An upright bracket under a robot's base plate holds the seat ring for one shoulder's gearbox and motor. The datum is the shoulder axis, with x outward and y up.

Requirements:
- The base plate's underside is at y = 74 and its edge at x = 80. It has slots of 16.4 x 8.4 mm, centred at x = -113 and x = 58, and is 8 mm thick.
- The seat ring is 120 mm outside, centred on the axis, with a 123 mm collar that bears on the bracket's back.
- A gusset meets the back at x = -82 with an upright tab, 16 x 8 mm and 6 long, centred at y = 7.
- It carries a drive unit of about 8 kg and a torque of 230 N m about the axis.
- All joints are permanent; the robot is hosed down.
- 600 a year.

The base plate's slots suit 8 mm sheet, and hosing calls for stainless, so the bracket is one flat laser-cut piece of 304 that is welded in place.

Two tabs, 16 mm wide and 6 mm high, locate it in the base plate. They stand 171 mm apart, so 230 N m puts only 230 / 0.171 = 1.35 kN on each.

The ring's hole is 120.4 mm. Below it the outline follows the ring in two arcs, of 80 and 108 mm radius, and leaves 16.8 mm of metal at the bottom. The inner edge then leans away from the ring by 18° up to the plate. This makes the top edge 208 mm long for its weld, and leaves more than 15 mm on both sides of the gusset's slot. That slot has corner reliefs, so the square tab goes fully home.

The part in OpenSCAD (millimetres):

```openscad
// Bracket.

$fn = 360;

SHOULDER_R = 300;
PLATE_T = 8;
PLATE_TOP = 82; // top face above the shoulders
LOBE_U = 380;
TAB_L = 16;
TAB_H = 6;
TAB_PLAY = 0.2;
RELIEF_D = 2;
BRACKET_BELOW = 77;
BRACKET_TABS_U = [187, 358];
BRACKET_OUTER_RADIUS = 80;
BRACKET_INNER_RADIUS = 108;
BRACKET_LEAN = 18;
GUSSET_U = 218;
GUSSET_TAB_Z = 7;
RING_D = 120;
PLATE_UNDER = PLATE_TOP - PLATE_T;

// Points along an arc, without its first one.
function arc(centre, r, from, to) =
    let (n = ceil($fn * abs(to - from) / 360))
    [for (i = [1:n]) let (a = from + (to - from) * i / n) centre + r * [cos(a), sin(a)]];

// A slot for a tab, with a relief in each corner.
module tab_slot() {
    length = TAB_L + 2 * TAB_PLAY;
    width = PLATE_T + 2 * TAB_PLAY;
    square([length, width], center = true);
    for (x = [-1, 1], y = [-1, 1])
        translate([x * (length - RELIEF_D / 2) / 2, y * (width - RELIEF_D / 2) / 2])
            circle(d = RELIEF_D);
}

module outline() {
    outer = LOBE_U - SHOULDER_R;
    nose_centre = [outer - BRACKET_OUTER_RADIUS, BRACKET_OUTER_RADIUS - BRACKET_BELOW];
    heel_centre = [nose_centre.x, BRACKET_INNER_RADIUS - BRACKET_BELOW];
    side = [[outer, PLATE_UNDER], [outer, nose_centre.y]];
    nose = arc(nose_centre, BRACKET_OUTER_RADIUS, 0, -90);
    heel = arc(heel_centre, BRACKET_INNER_RADIUS, -90, BRACKET_LEAN - 180);
    heel_end = heel[len(heel) - 1];
    back = [heel_end.x - (PLATE_UNDER - heel_end.y) * tan(BRACKET_LEAN), PLATE_UNDER];
    polygon(concat(side, nose, heel, [back]));
}

// About the shoulder axis: x outward, y up.
module bracket_blank() {
    difference() {
        union() {
            outline();
            for (u = BRACKET_TABS_U)
                translate([u - SHOULDER_R, PLATE_UNDER])
                    square([TAB_L, 2 * TAB_H], center = true);
        }
        circle(r = RING_D / 2 + TAB_PLAY);
        translate([GUSSET_U - SHOULDER_R, GUSSET_TAB_Z])
            rotate(90)
                tab_slot();
    }
}

linear_extrude(height = PLATE_T)
    bracket_blank();
```
